- Holds a robot joint's circuit board at the right distance behind the brake, so that its sensor can read a magnetic ring.
- Datum: the brake's rear face, on the joint's axis.
- The magnetic ring is 64 across and turns. It occupies 1.0 to 4.6 behind the datum.
- The sensor chip stands 0.9 proud of the board's front face and needs a gap of 0.5 to the ring.
- The board is 92 across. Four M3 screws at 45°, 135°, 225° and 315° on an 84 circle pass through it into the brake.
- Nothing may disturb the ring's field or short the board.
- The screws' clamping is the only load.
- 36 a year.

The height follows from the stack: 4.6 to the top of the magnetic ring, 0.5 of gap and 0.9 of chip make 6.0 mm.

Nylon neither bends the magnetic field nor conducts, so PA12 can touch the board and stand close to the ring.

Four bosses, 7 across with 3.4 mm holes, carry the clamping where the screws are. A thin wall, 92 outside and 88 inside, joins them into one piece, so the fitter places one part instead of four loose sleeves. The bosses come no nearer to the axis than 38.5, which leaves 6.5 mm to the turning ring.

The section is the same all the way up, so it is easily printed. Powder sintering makes a year's need in a few batches, without a tool.

CAD program (CadQuery, mm):

```python
"""Arm board spacer."""

import math
import cadquery as cq


def sin(angle):
    return math.sin(math.radians(angle))


def cos(angle):
    return math.cos(math.radians(angle))


def around(diameter, count, start=0.0):
    """Spots evenly spaced on a bolt circle."""
    return [(diameter / 2 * cos(start + 360 * k / count), diameter / 2 * sin(start + 360 * k / count)) for k in range(count)]


CLEAR = {3: 3.4, 4: 4.5, 5: 5.5, 6: 6.6, 8: 9, 10: 11, 12: 13.5}  # ISO 273, medium
SPACER_HEIGHT = 6

board = 92  # across
board_spots = around(board - 8, 4, 45)

spacer = (
    cq.Workplane("XY")
    .circle(board / 2)
    .circle(board / 2 - 2)
    .extrude(SPACER_HEIGHT)
    .pushPoints(board_spots)
    .circle(3.5)
    .extrude(SPACER_HEIGHT)
    .pushPoints(board_spots)
    .circle(CLEAR[3] / 2)
    .cutThruAll()
)

result = spacer
```
